Two video antennas at a quadcopter's tail must point at least 50 degrees apart, one of them upward, and survive crashes.

Datum: floor plate's top face, midway between two tail posts 19 mm apart.

- Posts: 25 mm high, 6 mm at the ends, waisted to 4.6 mm between heights 4.9 and 20.1. Other soft parts fill the lowest 2.4 mm and the top 3.2 mm. The roof should squeeze the pile by 0.4 mm.
- The roof plate has a notch open to the rear. It starts 5 mm ahead of the posts at the centre and 1.7 mm ahead at 6.2 mm to each side.
- Antennas: 4.5 mm stems, 11.5 mm heads. Their plugs are too big to thread through a bore, and their leads run forward.
- Stay within 65 mm above the datum and 60 mm behind it.
- Printers at the maker take only rigid plastics.
- 3,000 a year.

The plugs can't be threaded through, so each antenna goes in from the side. Two stalks are slit along their length, 2.8 mm wide at the stem and 6 mm at the head. They open for the antenna and close again, which needs a soft material: moulded TPU.

The bores are 4.1 mm for 4.5 mm stems and the sockets 11 mm for 11.5 mm heads, so both are pinched. One stalk rises at 46 degrees through the roof's notch and the other drops at 11, which puts them 57 degrees apart. A 4 mm gusset stiffens the fork. Near the web the bores turn 20 degrees, so the two stems come out one above the other.

The sleeves are 19.8 mm high: 25 less 2.4 and 3.2, plus 0.4 of squeeze. Three ribs in each close to 4.4 mm on the post's waist and stop the sleeve from riding up.

The slits also let the mould's cores out.

The part in FreeCAD (millimetres):

```python
"""Antenna vee. Two slit stalks. Each video antenna is pressed in from the side, with its plug ahead of the web, and is pinched at stem and head.
The origin is midway between the posts at the foot of the sleeves, 2.4 mm above the floor plate's top face; x points to the rear."""

import math
import FreeCAD as App
import Part
from FreeCAD import Vector

LONG_POST = 25
TAIL_POST = (87, 9.5)
POST_D = 6
WAIST_D = 4.6
KNURL_L = 4.2
DRAFT = 1                            # moulded, as the shop's printers take no soft filament
SLEEVE_D, SLEEVE_BORE = 9, POST_D - 0.2
RIB_D, RIB_ARC, RIBS = WAIST_D - 0.2, 24, 3                 # ribs in the vee's sleeves grip the standoffs' waists
TAIL_SQUEEZE = 0.4                   # the roof plate squeezes the vee and the soft parts above and below it by this much
CAGE_LINTEL = 3.2
RX_T = 2.4
SLEEVE_H = LONG_POST - RX_T - CAGE_LINTEL + TAIL_SQUEEZE
VEE_APEX = (-5.9, 10.1)                                     # from the foot of the sleeves
STALKS = [(46, 38), (-11, 34)]                              # rise in degrees, length to the head
FORK_RISE = sum(rise for rise, _ in STALKS) / 2
STALK, HEAD = (7.4, 11.6, 1.2), (15, 15.5, 3)               # sections: width, height, cut corner
STEM_BORE, SOCKET = 4.1, (11, 11, 2.5)                      # for antennas with a stem of 4.5 and a head of 11.5
THROAT_L, THROAT_BEND = 8, 20        # each bore turns outward in the web, so that the two stems leave it one above the other
FLARE_L, HEAD_L, SOCKET_L, HEAD_SLIT = 4.5, 11.5, 10.5, 6
MOUTH_NOTCH_W, MOUTH_NOTCH_L = 9, 2.5
STEM_SLIT = 2.8                      # the heads' slits run on down the stalks, for the mould's cores
GUSSET_L, GUSSET_T = 17, 4


def pair(*spots):
    """Each spot and its image across the centre line."""
    return [(x, side * y) for x, y in spots for side in (1, -1)]


def lean(length, angle=DRAFT):
    return length * math.tan(math.radians(angle))


def polygon(points):
    """A flat face with these corners."""
    return Part.Face(Part.makePolygon(points + points[:1]))


def octagon(along, width, height, corner):
    """An oblong with cut corners, at that height on z. Its top and bottom fall away from the parting by the draft."""
    side, top = width / 2, height / 2
    half = [(0, -top), (side - corner, lean(side - corner) - top), (side, corner - top), (side, top - corner), (side - corner, top - lean(side - corner))]
    return polygon([Vector(x, y, along) for x, y in half + [(-x, -y) for x, y in half]])


def stalk_plane(rise):
    """Across a stalk at the vee's apex, with y toward the outside of the fork and z along the stalk."""
    outward = 1 if rise > FORK_RISE else -1
    x_dir = Vector(0, outward, 0)
    z_dir = Vector(math.cos(math.radians(rise)), 0, math.sin(math.radians(rise)))
    return App.Placement(Vector(VEE_APEX[0], 0, VEE_APEX[1]), App.Rotation(x_dir, z_dir.cross(x_dir), z_dir, "ZXY"))


def antenna_room(rise, length, reach=HEAD[1]):
    """Bore, throat, socket and slit of one stalk, up to the mitre where the two bores meet. The slit goes out to that reach."""
    apex, to_floor = stalk_plane(rise), length + FLARE_L + HEAD_L - SOCKET_L
    stations = [(0, STEM_SLIT), (length, STEM_SLIT), (to_floor, HEAD_SLIT), (to_floor + SOCKET_L, HEAD_SLIT)]
    sections = []
    for along, width in stations:
        corners = [(width / 2, 0), (width / 2 + lean(reach), reach), (-width / 2 - lean(reach), reach), (-width / 2, 0)]
        sections.append(polygon([Vector(x, y, along) for x, y in corners]).OuterWire)
    slit = Part.makeLoft(sections, True, True)
    origin, x_axis, z_axis = Vector(0, 0, 0), Vector(1, 0, 0), Vector(0, 0, 1)
    bore = Part.makeCylinder(STEM_BORE / 2, to_floor).rotated(origin, z_axis, 90)
    throat = Part.makeCylinder(STEM_BORE / 2, THROAT_L, Vector(0, 0, -THROAT_L)).rotated(origin, z_axis, 90)
    throat = throat.rotated(origin, x_axis, THROAT_BEND).translated(Vector(0, 0, THROAT_L))
    socket = octagon(to_floor, *SOCKET).extrude(Vector(0, 0, SOCKET_L))
    room = slit.fuse(bore).fuse(throat).fuse(socket)
    room = room.transformed(apex.toMatrix())
    half = Part.makeBox(200, 200, 100, Vector(-100, -100, 0 if rise > FORK_RISE else -100))
    mitre = App.Placement(apex.Base, App.Rotation(Vector(0, 1, 0), -FORK_RISE))
    return room.common(half.transformed(mitre.toMatrix()))


def sleeve_rib():
    """Follows the waist of a tail standoff, with a ramp at each end that rides over the knurl."""
    low, high, ramp = KNURL_L - RX_T, LONG_POST - KNURL_L - RX_T, (POST_D - RIB_D) / 2
    profile = polygon([Vector(POST_D / 2, 0, low), Vector(POST_D / 2, 0, high), Vector(RIB_D / 2, 0, high - ramp), Vector(RIB_D / 2, 0, low + ramp)])
    return profile.revolve(Vector(0, 0, 0), Vector(0, 0, 1), RIB_ARC)


y, r = TAIL_POST[1], SLEEVE_D / 2
touch = Vector(r * math.cos(math.radians(DRAFT)), y + r * math.sin(math.radians(DRAFT)), 0)
web = touch.x + lean(touch.y)

stalks = []
for rise, length in STALKS:
    stalk, head = octagon(length, *STALK), octagon(length + FLARE_L, *HEAD)
    stem = octagon(0, *STALK).extrude(Vector(0, 0, length))
    flare = Part.makeLoft([stalk.OuterWire, head.OuterWire], True)
    body = stem.fuse(flare).fuse(head.extrude(Vector(0, 0, HEAD_L)))
    mouth = length + FLARE_L + HEAD_L
    notch = polygon([                                # notch across the mouth
        Vector(-HEAD[0], -MOUTH_NOTCH_W / 2, mouth),
        Vector(-HEAD[0], 0, mouth - MOUTH_NOTCH_L),
        Vector(-HEAD[0], MOUTH_NOTCH_W / 2, mouth),
    ]).extrude(Vector(2 * HEAD[0], 0, 0))
    stalks.append(body.cut(notch).transformed(stalk_plane(rise).toMatrix()))

corner = Vector(VEE_APEX[0], -GUSSET_T / 2, VEE_APEX[1])    # gusset in the fork
tips = [corner + Vector(GUSSET_L * math.cos(math.radians(rise)), 0, GUSSET_L * math.sin(math.radians(rise))) for rise, _ in reversed(STALKS)]
gusset = polygon([corner] + tips).extrude(Vector(0, GUSSET_T, 0))
vee = stalks[0].fuse(stalks[1]).fuse(gusset).removeSplitter()

# nothing stands out ahead of the web
behind = polygon([
    Vector(-web, 0, -50),
    Vector(-web + lean(30), -30, -50),
    Vector(100, -30, -50),
    Vector(100, 30, -50),
    Vector(-web + lean(30), 30, -50),
]).extrude(Vector(0, 0, 150))
vee = vee.common(behind)

# both sleeves, and the web between them
front_left, front_right = Vector(-touch.x, touch.y, 0), Vector(-touch.x, -touch.y, 0)
rear_right = Vector(touch.x, -touch.y, 0)
outline = Part.Wire([
    Part.LineSegment(front_right, Vector(-web, 0, 0)).toShape(),
    Part.LineSegment(Vector(-web, 0, 0), front_left).toShape(),
    Part.Arc(front_left, Vector(0, y + r, 0), touch).toShape(),
    Part.LineSegment(touch, Vector(web, 0, 0)).toShape(),
    Part.LineSegment(Vector(web, 0, 0), rear_right).toShape(),
    Part.Arc(rear_right, Vector(0, -y - r, 0), front_right).toShape(),
])
vee = vee.fuse(Part.Face(outline).extrude(Vector(0, 0, SLEEVE_H))).removeSplitter()
for spot in pair((0, y)):
    vee = vee.cut(Part.makeCylinder(SLEEVE_BORE / 2, SLEEVE_H, Vector(*spot, 0)))

ribs = []
for side in (1, -1):
    for i in range(RIBS):
        turn = App.Rotation(Vector(0, 0, 1), side * 90 - RIB_ARC / 2 + i * 360 / RIBS)
        ribs.append(sleeve_rib().transformed(App.Placement(Vector(0, side * y, 0), turn).toMatrix()))
vee = vee.multiFuse(ribs).removeSplitter()
for stalk in STALKS:
    vee = vee.cut(antenna_room(*stalk))

result = vee
Part.show(result)
```
